We need the lid that closes the electronics side of a servo meant to survive 1 m of water. Heights are in mm from the servo's base, positions from the middle of its plan.

- The case above has a 40.7 x 20.5 outline, with its rim at 6.0. Inside the rim a 39.0 x 18.8 rebate ends in a flat face at 6.8. A ring of 0.8 cord seals the joint.
- M2 x 10 screws enter from below at (±17.9, ±7.8), with heads 3.8 across and 1.4 high and a 2 x 0.5 ring under each. Nothing may stand below the base.
- The circuit board is 36.6 x 16.4 with 4.2 corner cuts. Its underside is at 3.3, with parts 2 mm tall below it and a 0.25 film under those.
- At one end a rubber lead seal, 5.4 wide, fills a notch in the case's rim. It presses down on the lid at 6.8 and, outside that, on the joint's ring in place of the rim.

Yearly need: 5,000.

The joint must squeeze its ring by a set amount, whatever the screw torque. A lip, 38.9 x 18.7 mm, therefore bears on the rebate's face at 6.8 mm, while the outer wall stops at 5.4. That leaves a 0.6 mm gap, and the 0.8 mm cord loses a quarter. The lip is unbroken, so the lead seal has a flat sole to press on.

The lid is milled from 7075-T6 bar and anodised. Its floor is 1 mm thick, which leaves 2.05 mm between film and board.

The screw heads sit in corner notches 2.4 mm deep, 1 mm clear of the base. Below the board the tray's corners step in, which leaves 0.8 mm of wall behind each notch and 0.6 mm of roof over it. A recess 0.4 mm deep under each head squeezes the screw's ring by a fifth.

The part in build123d (millimetres):

```python
"""Bottom cover."""

from build123d import *

LENGTH = 40.7
WIDTH = 20.5
CORNER_R = 1.5
LAND_L, LAND_W, LAND_R = 38.9, 18.7, 1.3            # the lip, which the joint's ring hugs
BOTTOM_TOP = 5.4
LIP_TOP = 6.8
LEAD_IN = 0.3
SCREW_X, SCREW_Y = 17.9, 7.8
SCREW_HOLE = 2.2
NOTCH, NOTCH_H, NOTCH_R = 4.5, 2.4, 2
GLAND_D = 3.2
GLAND_H = 0.4
SCREWS = [(sx * SCREW_X, sy * SCREW_Y) for sx in (-1, 1) for sy in (-1, 1)]
TRAY_X, TRAY_Y, TRAY_CUT, TRAY_R, TRAY_FLOOR = 18.65, 8.55, 4.2, 3.2, 1
WELL_CUT, WELL_TOP = 5.6, 3                         # under the board the tray's corners step in, to leave a wall behind each screw notch
UP = (Align.CENTER, Align.CENTER, Align.MIN)


def level(z):
    return Plane.XY.offset(z)


def octagon(x, y, cut):
    return [(x, y - cut), (x - cut, y), (cut - x, y), (-x, y - cut), (-x, cut - y), (cut - x, -y), (x - cut, -y), (x, cut - y)]


def rounded(corners, radius):
    with BuildSketch() as shape:
        Polygon(*corners, align=None)
        fillet(shape.vertices(), radius)
    return shape.sketch


def edges_at(part, z):
    return part.edges().filter_by(Plane.XY).filter_by_position(Axis.Z, z - 0.001, z + 0.001)


def notches():
    """The four corner notches that take the screw heads."""
    with BuildSketch() as four:
        with GridLocations(LENGTH, WIDTH, 2, 2):
            RectangleRounded(2 * NOTCH, 2 * NOTCH, NOTCH_R)
    return four.sketch


def tray(cut):
    return rounded(octagon(TRAY_X, TRAY_Y, cut), TRAY_R)


with BuildPart() as cover:
    with BuildSketch():
        RectangleRounded(LENGTH, WIDTH, CORNER_R)
    extrude(amount=BOTTOM_TOP)
    # The lip bears in the middle case's rebate, and so sets the ring's squeeze
    with BuildSketch(level(BOTTOM_TOP)):
        RectangleRounded(LAND_L, LAND_W, LAND_R)
    extrude(amount=LIP_TOP - BOTTOM_TOP)
    chamfer(edges_at(cover, LIP_TOP), LEAD_IN)
    extrude(notches(), NOTCH_H, mode=Mode.SUBTRACT)
    # The tray stands clear of the board all round, and its well clear of the notches
    for floor, cut in ((WELL_TOP, TRAY_CUT), (TRAY_FLOOR, WELL_CUT)):
        with BuildSketch(level(floor)):
            add(tray(cut))
        extrude(amount=LIP_TOP, mode=Mode.SUBTRACT)
    with Locations(SCREWS):
        Cylinder(SCREW_HOLE / 2, LIP_TOP, align=UP, mode=Mode.SUBTRACT)
        Cylinder(GLAND_D / 2, NOTCH_H + GLAND_H, align=UP, mode=Mode.SUBTRACT)

result = cover.part
```
